A folding stay props up the lid of a parts washer. Please design the piece that ties the stay's upper pivot to the lid.

Measure from the lid's flat underside and from the seat, the upright plane on which the pivot rivet's shoulder stands.

- Pivot axis: 16 mm below the lid, square to the seat.
- Pivot rivet: 3.5 mm tail through your part, spun over behind it into a head 5.5 across and 1.2 high.
- On the shoulder's side, a washer, a 12 mm wide arm and the rivet's head reach 4.7 mm out from the seat. The arm swings about 124 degrees.
- Lid: 1 mm sheet with two 4.3 mm holes, 11 and 29 mm out from the seat on the arm's side, in line with the pivot.
- Behind the seat, the tank's wall passes at about 11 mm when the lid is shut.

The stay pushes with 5 N. Splashes of cleaner reach it. 20,000 a year.

The seat stands square to the lid's sheet, so the simplest shape is an angle: one leg on the lid, the other carrying the pivot. A progressive die makes it from 2 mm DC01 strip, 16 mm wide, with a single bend. Zinc plating stands up to the splashes.

The lid leg is 39.5 mm long and has two 4.1 mm holes for closed-end blind rivets, which need access from outside only. Their bulbs are 5.8 mm across. With the first hole 11 mm from the seat, its bulb stays 3.4 mm clear of the pivot rivet's head. That hole also lies about 7 mm from the bend, so bending does not pull it oval.

The pivot leg is 24 mm high, which leaves 8 mm of steel beyond the pivot's centre. Its 3.6 mm hole fits the rivet's tail closely, so the spun head clamps the shoulder square. The ends are rounded to R7.5 for hands that reach into the tank.

The model, in build123d:

```python
"""Lid bracket, drawn upside down: z = 0 is the lid's underside, and z points down from it.

y counts from the back of the pivot leg; the seat is its other face, at y = 2.
"""

from math import hypot
from build123d import *

STRIP_T = 2
BRACKET_W = 16
BRACKET_R = 7.5
LID_PIVOT_OUT = 16
TAIL_D = 3.5
RIVET_PLAY = 0.1
ANGLE_L, ANGLE_HOLES = 39.5, (13, 31)
BRACKET_HOLE = 4.1


def folded(line, width, thickness, end_r):
    with BuildPart() as strip:
        with BuildSketch(Plane.YZ):
            with BuildLine():
                FilletPolyline(*line, radius=1.5 * thickness)
            trace(line_width=thickness)
        extrude(amount=width / 2, both=True)
        fillet(strip.edges().filter_by(GeomType.LINE).filter_by(
            lambda e: abs(e.length - thickness) < 0.01 and any(hypot(e.center().Y - y, e.center().Z - z) < 0.01 for y, z in (line[0], line[-1]))), end_r)
    return strip.part


MID = STRIP_T / 2
ANGLE_LINE = [(MID, LID_PIVOT_OUT + BRACKET_W / 2), (MID, MID), (ANGLE_L, MID)]

with BuildPart() as bracket:
    add(folded(ANGLE_LINE, BRACKET_W, STRIP_T, BRACKET_R))
    with Locations(*[(0, y) for y in ANGLE_HOLES]):
        Hole(BRACKET_HOLE / 2)
    with Locations(Location((0, 0, LID_PIVOT_OUT), (90, 0, 0))):
        Hole((TAIL_D + RIVET_PLAY) / 2)

result = bracket.part
```
